Between a toy gear motor and the 38 mm square felt pad that it spins, one part carries torque and thrust. Heights count from the pad's upper face: the motor's double-D shaft, 5.4 mm across and 3.7 mm over its flats, points down and ends at 10.7 mm with a bore for a 2.3 mm tapping screw, and the gear case begins at 19.2 mm. Fixed plates hang down to 4 mm height from 24 mm outside the axis, and wheels stand 31 mm from it. The shaft turns at up to 120 rpm and gives up to 0.04 N m when held, the floor can push up with 10.4 N at a pad corner 26.5 mm out, and 100,000 are needed each year.

The part joins a tall narrow hub to a wide thin plate, which injection moulding in ABS gives in one piece.

- **Hub:** 9.4 mm across and 18.2 mm high, it ends 1 mm below the gear case. Its double-D socket is 7.5 mm deep and has 0.2 mm of play at its mouth, which the draft narrows to 0.04 mm at the bottom. The shaft rests on a 1.2 mm web, and a screw from below holds it there, with its head sunk in a 4.9 mm well.
- **Plate:** a disc 32 mm across and 1.8 mm thick takes the felt's adhesive. Two arms, 57 mm over their ends, carry on along one diagonal to back two of the pad's corners. They pass 2.2 mm below the fixed plates.
- **Gussets:** four slope from hub to plate. At the disc's edge 10.4 N x 10.5 mm gives 109 N mm on about 4.5 mm³, or 24 MPa, which ABS bears.

The part in CadQuery (millimetres):

```python
"""Pad carrier."""

import math
import cadquery as cq

DRAFT = 0.6  # degrees, on deep moulded walls
LEAN = math.tan(math.radians(DRAFT))
LEAD = 0.4
RUN = 0.2  # running play on a diameter
DECK_Z = 41  # top of the gear case, over the pad's underside
PAD_T = 3
ARM_SPAN, ARM_W = 57, 6
CARRIER_D, CARRIER_T = 32, 1.8
HUB_D, GUSSET_T, GUSSET_H, GUSSET_SPANS = 9.4, 1.2, 5, (50, 18)
HUB_WEB, HUB_WELL_D = 1.2, 4.9
HUB_GAP = 1  # below the gear case
CASE_HALF = 9.4
CASE_Z = DECK_Z - CASE_HALF
SHAFT_D = 5.4
SHAFT_FLATS = 3.7
SHAFT_OUT = 8.5
SHAFT_END = -CASE_HALF - SHAFT_OUT
TAP_CLEAR = 2.5
HUB_H = CASE_Z - CASE_HALF - HUB_GAP - PAD_T
SOCKET_Z = CASE_Z + SHAFT_END - PAD_T

plate = cq.Workplane("XY").circle(CARRIER_D / 2).extrude(CARRIER_T, taper=DRAFT)
arms = cq.Workplane("XY").slot2D(ARM_SPAN, ARM_W).extrude(CARRIER_T, taper=DRAFT)
hub = cq.Workplane("XY").circle(HUB_D / 2).extrude(HUB_H, taper=DRAFT)
carrier = plate.union(arms).union(hub)

# Four gussets between hub and plate
for turn, span in zip((0, 90), GUSSET_SPANS):
    gusset = (
        cq.Workplane("XY")
        .workplane(offset=CARRIER_T)
        .rect(span, GUSSET_T)
        .workplane(offset=GUSSET_H)
        .rect(HUB_D - 1, GUSSET_T - 2 * GUSSET_H * LEAN)
        .loft()
        .rotate((0, 0, 0), (0, 0, 1), turn)
    )
    carrier = carrier.union(gusset)

# Socket for the double-D shaft, with its lead-in
socket_r = (SHAFT_D + RUN) / 2
flat_y = (SHAFT_FLATS + RUN) / 2
flat_x = math.sqrt(socket_r**2 - flat_y**2)
socket = (
    cq.Workplane("XY")
    .workplane(offset=HUB_H)
    .moveTo(flat_x, -flat_y)
    .threePointArc((socket_r, 0), (flat_x, flat_y))
    .lineTo(-flat_x, flat_y)
    .threePointArc((-socket_r, 0), (-flat_x, -flat_y))
    .close()
    .extrude(SOCKET_Z - HUB_H, taper=DRAFT)
)
reach = socket_r + LEAD
carrier = (
    carrier.cut(socket)
    .faces(">Z")
    .edges(
        cq.selectors.BoxSelector(
            (-reach, -reach, HUB_H - LEAD),
            (reach, reach, HUB_H + LEAD),
            boundingbox=True,
        )
    )
    .chamfer(LEAD)
)

well = (
    cq.Workplane("XY")
    .circle(HUB_WELL_D / 2)
    .extrude(SOCKET_Z - HUB_WEB, taper=DRAFT)
)
result = (
    carrier.cut(well)
    .faces("<Z")
    .workplane(origin=(0, 0, 0))
    .hole(TAP_CLEAR)
)
```
